Two of these, back to back, make the piston of a 10 mm air cylinder and shut in the magnet that works its position switches. Distances are from the piston's middle plane.

- Needed: 120,000 a year.
- Slides in a hard-anodised 10 mm barrel, greased for life.
- Rod: a 2.97 mm tail through the centre, with a 3.97 mm shoulder and a 0.1 mm root radius. The rod clamps the pair end to end and passes on blows of 250 N.
- Ring magnet 9.5 x 6 x 2, centred on the middle plane. It is brittle and must not be clamped.
- One U-cup 7 x 10 x 2.1 per half, lips outward, and one O-ring 3 x 0.6 on the tail.
- Bumper ring 9 x 1.5, hole 5.6, with an inner bead 5.0 across and 0.7 long at its back. Its striking face is at 6.75. It strikes a flat wall with a hole in the middle, 6.2 mm wide and 1 mm deep at the front end, 6.0 mm wide and 2.6 mm deep at the rear.
- At the end of the stroke, a 0.8 mm air hole in the barrel lies from 4.95 to 5.75. The bumper gives 0.43 mm more. The U-cup must not reach the hole, and air must get past.

Brass C360 turns fast and runs well on a greased anodised bore. Lands, grooves and hole are cut in one chucking, so they share an axis.

A 5.8 mm spigot stands 1.1 mm out at the middle. The two spigots butt and leave 2.2 mm for the 2 mm magnet, so the clamping force goes past it.

The seal's groove is 2.5 mm wide and ends at 4.35. With 0.43 mm of bumper give it reaches 4.78, still 0.17 mm short of the air hole. The 9.9 mm outer land does reach under the hole, so its edge has a 0.45 mm chamfer to let the air by.

The bumper sits on a 5.6 mm hub, with a groove of 5.0 mm root for its bead. The hub is 1.3 mm long, 0.2 mm less than the bumper, so the urethane strikes first. When the bumper gives 0.43 mm, the hub goes 0.23 mm past the wall's face, into the wall's hole, with at least 0.2 mm of room all round.

In the 3.0 mm hole, a 3.9 mm groove squeezes the O-ring by about 22%. The hole's outer mouth opens to 3.2 mm to clear the shoulder's root.

The part in build123d (millimetres):

```python
"""Piston half."""

import math
from build123d import *

BORE = 10
LEAD_IN = 0.3
LEAD_ANGLE = 30
BREAK = 0.1
TAIL_D = 3
PISTON_PLAY, HALF_L = 0.1, 5.25
SPIGOT_D, SPIGOT_L = 5.8, 1.1  # the two spigots butt, so the rod's clamping force never loads the magnet
CUP_ROOT, CUP_GROOVE_W, OUTER_LAND = 7, 2.5, 0.9
HUB_D, HUB_L, HUB_ROOT, HUB_GROOVE_W = 5.6, 1.3, 5, 0.9  # shorter than the bumper that it carries
LAND_CHAMFER = 0.45  # on the outer land: lets the air of the barrel's air hole by
GASKET_AT, GASKET_GROOVE_D, GASKET_GROOVE_W = 1.5, 3.9, 0.9  # in the hole
PISTON_D = BORE - PISTON_PLAY
HUB_END = HALF_L + HUB_L
CUP_HEEL = HALF_L - OUTER_LAND - CUP_GROOVE_W
LEAD_SLOPE = math.tan(math.radians(LEAD_ANGLE))
LEAD_FLARE = 2 * LEAD_IN * LEAD_SLOPE
UP = (Align.CENTER, Align.CENTER, Align.MIN)


def half_section(points):
    """A face in the XZ plane from (diameter, z) corners, to be revolved about Z."""
    with BuildSketch(Plane.XZ) as half:
        with BuildLine():
            Polyline([(d / 2, z) for d, z in points], close=True)
        make_face()
    return half.sketch


def mouth(d, z, way):
    """(diameter, z) of the lead-in of a bore that starts at z and runs that way."""
    return [(d + LEAD_FLARE, z), (d, z + way * LEAD_IN)]


with BuildPart() as half:
    Cylinder(SPIGOT_D / 2, SPIGOT_L, align=UP)
    with Locations((0, 0, SPIGOT_L)):
        Cylinder(PISTON_D / 2, HALF_L - SPIGOT_L, align=UP)
    with Locations((0, 0, HALF_L)):
        Cylinder(HUB_D / 2, HUB_L, align=UP)
    # Grooves for the piston seal and for the bumper's bead
    for root, z, width in ((CUP_ROOT, CUP_HEEL, CUP_GROOVE_W), (HUB_ROOT, HALF_L, HUB_GROOVE_W)):
        with BuildSketch(Plane.XY.offset(z)):
            Circle(BORE)
            Circle(root / 2, mode=Mode.SUBTRACT)
        extrude(amount=width, mode=Mode.SUBTRACT)
    circles = half.edges().filter_by(GeomType.CIRCLE)
    lands = circles.group_by(SortBy.RADIUS)[-1].sort_by(Axis.Z)
    ends = [circles.group_by(Axis.Z)[k].sort_by(SortBy.RADIUS)[-1] for k in (0, -1)]
    chamfer([lands[0], *ends], 2 * BREAK)
    chamfer(half.edges().filter_by(GeomType.CIRCLE).group_by(SortBy.RADIUS)[-1].sort_by(Axis.Z)[-1], LAND_CHAMFER)
    # The hole for the rod's tail, with a lead-in at the spigot, room for the shoulder's root at the hub, and the gasket's groove
    hole = [*mouth(TAIL_D, 0, 1), (TAIL_D, HUB_END - BREAK / LEAD_SLOPE), (TAIL_D + 2 * BREAK, HUB_END)]
    revolve(half_section([(0, 0), *hole, (0, HUB_END)]), Axis.Z, mode=Mode.SUBTRACT)
    with Locations((0, 0, GASKET_AT)):
        Cylinder(GASKET_GROOVE_D / 2, GASKET_GROOVE_W, mode=Mode.SUBTRACT)

result = half.part
```
